To balance a camera, an operator pushes a slide by hand along a bed, then clamps it. Both are anodised aluminium and would grate on each other. Two identical liners carry the slide.

- Each lies in a pocket in the bed, 208.6 × 42.6 mm with 7 mm corner radii and 1.5 mm deep. The slide covers the pocket's full width.
- The slide must run clear of the bed by about 0.5 mm.
- Slide and load weigh 105 kg, shared by the two. The slide moves up to 200 mm, a few times a month.
- A clamp bolt with a 10 mm square neck passes through each pocket, 85 mm from its middle along the centreline. The bed's slot for it is 18 × 10.4 mm, lengthwise. It pulls the slide down with about 2 kN. The slide's own slot for it is 10.4 mm wide and can lie over the pocket's whole length.
- No grease: cameras and hands are close by.
- 120 a year.

Without grease, and with a start that has to be smooth by hand, PTFE is the obvious liner. Its weakness is creep, so I look at the pressure first. Half the weight plus one clamp is 515 + 2,000 N. Beside the slide's slot at least 6,500 mm² bear, so that is 0.4 MPa, which is low for PTFE.

The strip is 2 mm thick in a pocket 1.5 mm deep, so it stands 0.5 mm proud and keeps metal off metal. It measures 208 × 42 mm with 7 mm corners, 0.3 mm smaller than the pocket all round, and drops in by hand. The pocket's walls and the slide above hold it, which spares me glue; PTFE takes that only after etching.

A slot of 19 × 11.4 mm, 85 mm from the middle, passes the bolt. It is 1 mm larger each way than the bed's slot, so the bolt's square neck bears on aluminium and never drags the liner. The outline is flat, so it is simply cut from sheet.

The model, in OpenSCAD:

```openscad
// Glide strip, drawn where it lies: x runs lengthwise, its middle is at x = 0, y = -50, and its upper face at z = -105. The origin is midway between the two strips, above the slide.

$fn = 96;

SLIDE_Z = -105;
SLIDE_BOLTS = [[85, -50], [-85, 50]];
BOLT_NECK = 10;
BOLT_SLOT = [7.6, BOLT_NECK + 0.4];
GLIDE = [208, 42, 7];
GLIDE_T = 2;

x = SLIDE_BOLTS[0][0];
y = SLIDE_BOLTS[0][1];

module rectangle_rounded(length, width, radius) {
    offset(r = radius)
        square([length - 2 * radius, width - 2 * radius], center = true);
}

module slot(separation, height) {
    hull()
        for (side = [-1, 1])
            translate([side * separation / 2, 0])
                circle(d = height);
}

translate([0, 0, SLIDE_Z - GLIDE_T])
    linear_extrude(height = GLIDE_T)
        difference() {
            translate([0, y])
                rectangle_rounded(GLIDE[0], GLIDE[1], GLIDE[2]);
            translate([x, y])
                slot(BOLT_SLOT[0], BOLT_SLOT[1] + 1);
        }
```
